A contact see-saw rocks in this piece, which also feeds it 10 A. Heights are from the housing floor on which it stands; it is riveted there over a terminal's 2.5 mm spigot, its centre. The see-saw is 0.91 mm thick. Its blade is 7.6 mm wide, with an ear on each side, 1.6 mm long in the y direction, and 10.2 mm over both. It must rock 13° each way about an x axis 4.75 mm up, with little friction, under a load of up to 8.4 N. Housing ribs 5.3 mm apart in y keep the piece from turning. The fixed contacts begin at y = ±5.9 mm, and 3 mm of air is required. Lid keepers, 1.1 mm thick at x = ±4.7 mm, come down to 6.3 mm. Four per switch make 400,000 a year.

The see-saw needs a pivot that conducts, so each ear rolls on a knife edge rather than turning on a pin. The piece is a U of 0.91 mm brass strip, stamped and bent in a progressive die and silver plated, because the current crosses the edges.

The cheeks stand 8 mm apart, 0.2 mm clear of the blade on each side. Each edge has a 0.25 mm radius, and its flanks fall at 35°, well clear of an ear tilted by 13°. The notch is 1.8 mm wide for the 1.6 mm ear and flares by 18° above, so that the ear's top can lean. Horns rise to the lid's keepers, which close the notch.

The width of 5 mm fits between the ribs and leaves 3.4 mm of air to the fixed contacts. The inside bend radius equals the strip's thickness.

The model, in CadQuery:

```python
"""Cradle."""

from math import cos, radians, sin, sqrt, tan
import cadquery as cq

STRIP_T = 0.91  # brass strip
ROCK = 13
ARM = 9
CRADLE_GAP = 8
BEND_R = STRIP_T
HORN_H = 1.55
KNIFE_R, KNIFE_FALL, NOTCH_W, NOTCH_FLARE = 0.25, 35, 1.8, 18  # the ears roll on a knife edge in each notch
CONTACT_Y = 8.4
LINK_W = 5
TIP_H = 1
TIP_DOME = 8
SPIGOT_HOLE = 2.6
FLOOR_Z = -15.5
LINK_Z = FLOOR_Z + STRIP_T
DOME_UP = TIP_DOME - TIP_H + KNIFE_R
DOME_Y = ARM * cos(radians(ROCK)) + DOME_UP * sin(radians(ROCK))
DOME_Z = DOME_UP * cos(radians(ROCK)) - ARM * sin(radians(ROCK))
ROCK_Z = LINK_Z + TIP_H - TIP_DOME + sqrt((2 * TIP_DOME) ** 2 - (DOME_Y - CONTACT_Y) ** 2) - DOME_Z


def slope(height, angle):
    return height * tan(radians(angle))


def cheek_outline():
    """Half of a cheek's end as (y, height over the pivot): the knife edge, the notch for the ear, and a horn."""
    crest = KNIFE_R / cos(radians(KNIFE_FALL))
    return [(0, crest), (NOTCH_W / 2, crest - slope(NOTCH_W / 2, KNIFE_FALL)), (NOTCH_W / 2, KNIFE_R),
            (NOTCH_W / 2 + slope(HORN_H - KNIFE_R, NOTCH_FLARE), HORN_H), (LINK_W / 2, HORN_H)]


knife_z = ROCK_Z - FLOOR_Z
half = [(y, knife_z + z) for y, z in cheek_outline()] + [(LINK_W / 2, 0)]

cradle = (
    cq.Workplane("YZ")
    .polyline([(-y, z) for y, z in half[1:]] + half[::-1])
    .close()
    .extrude(CRADLE_GAP / 2 + STRIP_T, both=True)
)
# horns
cradle = cradle.edges("|X and >Z").fillet(0.3)
# knife edge
cradle = cradle.edges("|X").filter(lambda e: abs(e.Center().y) < 0.01).fillet(KNIFE_R)
# notch roots
cradle = cradle.edges("|X").filter(lambda e: 0.01 < e.Center().z < knife_z).fillet(0.2)
# outer bends
cradle = cradle.edges("|Y and <Z").fillet(BEND_R + STRIP_T)

gap = (
    cq.Workplane("XY")
    .box(CRADLE_GAP, 2 * LINK_W, 2 * knife_z, centered=(True, True, False))
    .edges("|Y")
    .fillet(BEND_R)
    .translate((0, 0, STRIP_T))
)
spigot_hole = cq.Workplane("XY").circle(SPIGOT_HOLE / 2).extrude(2 * STRIP_T, both=True)

result = cradle.cut(gap).cut(spigot_hole)
```
